Design the sheet for the stator core of a 10-pole servo motor. One hundred like sheets make a core 50 mm long; at 100,000 motors that is 10 million a year.

The core has 12 teeth round a 30 mm bore, one of them on the x axis. Each tooth gets a coil of 42 turns of wire, 0.63 mm over the enamel, laid in neat layers. Peak flux is about 0.3 mWb a tooth, at 250 Hz when running at 3000 rpm.

Outside is an aluminium housing bored 54 mm. The core must stay tight in it with both 60 K warmer than when assembled. Moulded insulators register at each end of every tooth, at radii 18 and 25.2 on its centreline: round places 1.2 mm across, 0.3 deep at the front and 0.3 high at the rear.

The sheets must reach the winding line as a pack that can be handled.

Neat layers are hard to lay through a narrow slot mouth, so the core is made to open. The die shears the yoke between teeth as far as a 0.6 mm hole at radius 26.2. About 0.5 mm of steel stays behind it as a hinge. The twelfth parting runs right through into a weld groove, which the bead must nearly fill: only 1.3 mm of yoke lies inside it.

Stamped M400-50A, 0.5 mm thick, suits 250 Hz and this volume. A 4.2 mm tooth carries 0.3e-3 / (0.0042 x 0.05) = 1.4 T. Half that flux crosses the yoke, whose 1.8 mm of steel beside a hinge hole sees 1.7 T locally. Once closed, the slot mouths are 2 mm.

Two half-sheared pegs on each tooth lock the pack and register the insulators. The stamping die clinches each sheet into the next. Every sheet has pegs, so the last of one pack would lock into the first of the next, and an end sheet pierced through would leave the rear insulators without their 0.3 mm pegs. After every hundred sheets the die therefore stamps a spare one, with 1.5 mm holes in place of its pegs. The 1.22 mm pegs that meet it stand loose in those holes, 0.3 deep in 0.5 mm of steel, and it has none of its own to hold by, so it falls away between the packs. This takes 24 more punches in the die, engaged at one stroke in 101, and 1% more steel: 100,000 spare sheets a year. The outside is 54.09 mm: 0.09 tight, of which 60 K takes about 0.03.

The model, in FreeCAD:

```python
"""Stator lamination."""

import FreeCAD as App
import Part
from FreeCAD import Vector
from math import cos, hypot, radians, sin

SLOTS, STATOR_D, STATOR_BORE = 12, 54, 30
SHEET_T = 0.5
SHRINK_FIT = 0.09  # the aluminium gives up 0.03 of it when the motor is hot
TOOTH_W, SHOE_R, YOKE_R, SLOT_MOUTH, MOUTH_R, SLOT_FILLET = 4.2, 16, 23.8, 2, 15.5, 0.3
HINGE_R, HINGE_HOLE, PARTING = 26.2, 0.6, 0.02  # the yoke is sheared from each slot to a hole, behind which a bridge is left
WELD_GROOVE_R, WELD_GROOVE_W = 26.5, 1.2  # in place of the twelfth hinge; the bead stays under the outside
INTERLOCK_D, INTERLOCK_H, INTERLOCK_FIT, TOOTH_INTERLOCKS = 1.2, 0.3, 0.02, (18, 25.2)
HALF_SLOT = 180 / SLOTS
ORIGIN, Z = Vector(0, 0, 0), Vector(0, 0, 1)


def turned(point, degrees):
    c, s = cos(radians(degrees)), sin(radians(degrees))
    return (point[0] * c - point[1] * s, point[0] * s + point[1] * c)


def around(point, count):
    return [turned(point, 360 * k / count) for k in range(count)]


SLOT_ANGLES = [HALF_SLOT + 360 * k / SLOTS for k in range(SLOTS)]
HINGE_ANGLES = SLOT_ANGLES[:-1]
STATOR_INTERLOCKS = [place for r in TOOTH_INTERLOCKS for place in around((r, 0), SLOTS)]


def slot_corners():
    """The slot between the tooth on +x and the next one, from one side of its mouth round to the other."""
    flank = [turned(p, -HALF_SLOT) for p in ((SHOE_R, TOOTH_W / 2), (YOKE_R, TOOTH_W / 2))]
    side = [(STATOR_BORE / 2 - 1, -SLOT_MOUTH / 2), (MOUTH_R, -SLOT_MOUTH / 2), *flank]
    root = (YOKE_R / cos(radians(HALF_SLOT)), 0)
    return [turned(p, HALF_SLOT) for p in (*side, root, *[(x, -y) for x, y in side[::-1]])]


def interlocked(sheet, places):
    """A sheet with half-sheared pegs, each of which the die presses into the pit of the next sheet of its pack.
    A spare sheet with 1.5 mm holes in their place parts each pack from the next, and is thrown away."""
    pits = [Part.makeCylinder(INTERLOCK_D / 2, INTERLOCK_H, Vector(x, y, 0)) for x, y in places]
    pegs = [Part.makeCylinder((INTERLOCK_D + INTERLOCK_FIT) / 2, INTERLOCK_H, Vector(x, y, SHEET_T)) for x, y in places]
    return sheet.cut(pits).fuse(pegs)


def make_slot():
    corners = [Vector(x, y, 0) for x, y in slot_corners()]
    slot = Part.Face(Part.makePolygon(corners + corners[:1])).extrude(Vector(0, 0, SHEET_T))
    upright = [e for e in slot.Edges if abs(e.CenterOfMass.z - SHEET_T / 2) < 0.01]
    rounded = [e for e in upright if STATOR_BORE / 2 < hypot(e.CenterOfMass.x, e.CenterOfMass.y) < YOKE_R + 0.5]
    return slot.makeFillet(SLOT_FILLET, rounded)


def make_weld_groove():
    """The groove on +x, round at its bottom and open to the outside."""
    r = WELD_GROOVE_W / 2
    start, end = Vector(WELD_GROOVE_R, r, 0), Vector(WELD_GROOVE_R, -r, 0)
    bottom = Part.Arc(start, Vector(WELD_GROOVE_R - r, 0, 0), end).toShape()
    sides = Part.makePolygon([end, Vector(WELD_GROOVE_R + 2, -r, 0), Vector(WELD_GROOVE_R + 2, r, 0), start])
    return Part.Face(Part.Wire([bottom, *sides.Edges])).extrude(Vector(0, 0, SHEET_T))


def make_stator_lamination():
    """Twelve teeth on eleven hinges; the twelfth parting runs right through, and is welded when the wound chain is closed."""
    ring = Part.makeCylinder((STATOR_D + SHRINK_FIT) / 2, SHEET_T).cut(Part.makeCylinder(STATOR_BORE / 2, SHEET_T))
    ring = ring.rotated(ORIGIN, Z, -HALF_SLOT)  # the seams fall in the weld groove and a slot mouth

    slot = make_slot()
    parting = Part.makeBox(HINGE_R - YOKE_R, PARTING, SHEET_T, Vector(YOKE_R, -PARTING / 2, 0))
    # drawn on -x, so that the seam of the hole falls in the parting
    hinge = Part.makeCylinder(HINGE_HOLE / 2, SHEET_T, Vector(-HINGE_R, 0, 0))

    cutters = [slot.rotated(ORIGIN, Z, 360 * k / SLOTS) for k in range(SLOTS)]
    cutters += [parting.rotated(ORIGIN, Z, angle) for angle in SLOT_ANGLES]
    cutters += [hinge.rotated(ORIGIN, Z, angle + 180) for angle in HINGE_ANGLES]
    cutters.append(make_weld_groove().rotated(ORIGIN, Z, -HALF_SLOT))
    return interlocked(ring.cut(cutters), STATOR_INTERLOCKS)


result = make_stator_lamination()
Part.show(result)
```
